Before a track light gets any live current, its earth must already be connected, and it must stay connected until the light is pulled out; this spring does that, 100,000 a year. Take the screw seat in the lid as z = 0 and the light's turning axis as x = 0: a 2.2 mm screw holds the spring at x = -10, the bare earth bar faces down at z = 15.5 over the axis, and the light is pushed straight up and then turned 90° in the track's slot, which is 14 wide and begins at z = 2.5. It lies in a trough 4.6 wide from x = -14.8 to -4.2, live strips occupy x = -2 to 2 up to z = 11.1 under a cap that ends at 13.3, and a wire is soldered on below the lid, through a slot at x = -14.6 to -12.6.

To touch during the push and keep touching through the turn, the crown has to be close to the axis. I put it at x = -1.2, standing 1 mm above the bar's height when free.

The strip is phosphor bronze, 0.4 × 4, stamped and tinned. From the screw it runs flat to x = -6.2, rises as a leg 4 mm from the live strips (about 3 once the press leans it toward them), then slopes up at 30° over the cap to the crown. The leg does most of the bending: with a 5 mm arm and about 13 mm of height, 1 mm of press takes some 5.5 N. That makes about 260 MPa in the leg and 330 in the bend at its foot, where the arm is 6.4 mm, well inside a spring temper's 650.

Beyond the crown the end turns down, so no edge scrapes the bar. The bends have a radius of 1.2, three thicknesses. The tail drops through the slot and has a 1.2 hole for the wire.

CAD program (OpenSCAD, mm):

```openscad
// Earth contact. The screw seat is at z = 20.7 here, not 0.

$fn = 96;

BODY_H = 23;
LEDGE_T = 1.5;
EARTH_BAR_H = 13;
EARTH_PRESS = 1;
SCREW_CLEAR = 2.4;
WING_GAP = 1.7;
TRACK_Z = BODY_H + WING_GAP - LEDGE_T;
CONTACT_W = 4;
SOLDER_D = 1.2;
SOLDER_END = 1.5;
EARTH_T = 0.4;
EARTH_BEND = 1.2;
EARTH_ANGLE = 30;
EARTH_TIP = 1.3;
EARTH_SEAT = 20.7;
EARTH_END = 15.5;
EARTH_TAIL_X = -13.8;
EARTH_FIX_X = -10;
EARTH_LEG_X = -6.2;
EARTH_CROWN_X = -1.2;
EARTH_CROWN_Z = TRACK_Z + EARTH_BAR_H + EARTH_PRESS - EARTH_T / 2
    + (EARTH_BEND + EARTH_T / 2) * (1 / cos(EARTH_ANGLE) - 1);
EARTH_LINE = [
    [EARTH_TAIL_X, EARTH_END],
    [EARTH_TAIL_X, EARTH_SEAT + EARTH_T / 2],
    [EARTH_LEG_X, EARTH_SEAT + EARTH_T / 2],
    for (x = [EARTH_LEG_X, EARTH_CROWN_X, EARTH_CROWN_X + EARTH_TIP])
        [x, EARTH_CROWN_Z - abs(x - EARTH_CROWN_X) * tan(EARTH_ANGLE)]
];

function reversed(line) = [for (i = [len(line) - 1 : -1 : 0]) line[i]];

function left(leg) = [-leg.y, leg.x];

// The left side of a strip along the line, with an arc at each bend
function left_side(line, thickness, radius) =
    let (
        last = len(line) - 1,
        legs = [for (i = [0 : last - 1]) (line[i + 1] - line[i]) / norm(line[i + 1] - line[i])],
        middle = radius + thickness / 2
    )
    [
        line[0] + left(legs[0]) * thickness / 2,
        for (i = [1 : last - 1])
            let (
                a = legs[i - 1],
                b = legs[i],
                angle = atan2(cross(a, b), a * b),
                turn = sign(angle),
                setback = middle * tan(abs(angle) / 2),
                centre = line[i] - a * setback + left(a) * turn * middle,
                r = middle - turn * thickness / 2,
                heading = atan2(a.y, a.x),
                steps = ceil($fn * abs(angle) / 360)
            )
            for (k = [0 : steps])
                let (h = heading + angle * k / steps)
                centre - turn * r * [-sin(h), cos(h)],
        line[last] + left(legs[last - 1]) * thickness / 2
    ];

// A strip bent along a line through the middle of its thickness, in the XZ plane.
module bent_strip(middle_line, thickness, radius, width) {
    // The outline runs along the left of the line to its end, and back along the other side
    rotate([90, 0, 0])
        linear_extrude(width, center = true)
            polygon(concat(
                left_side(middle_line, thickness, radius),
                left_side(reversed(middle_line), thickness, radius)
            ));
}

module fix_hole() {
    translate([EARTH_FIX_X, 0, EARTH_SEAT])
        cylinder(h = 4 * EARTH_T, d = SCREW_CLEAR, center = true);
}

module solder_hole() {
    translate([EARTH_TAIL_X, 0, EARTH_END + SOLDER_END])
        rotate([0, 90, 0])
            cylinder(h = 2 * EARTH_T, d = SOLDER_D, center = true);
}

// The bar presses it down 1, with 5.5 N; the leg bends, and bears 1.5
module leaf() {
    difference() {
        bent_strip(EARTH_LINE, EARTH_T, EARTH_BEND, CONTACT_W);
        fix_hole();
        solder_hole();
    }
}

leaf();
```
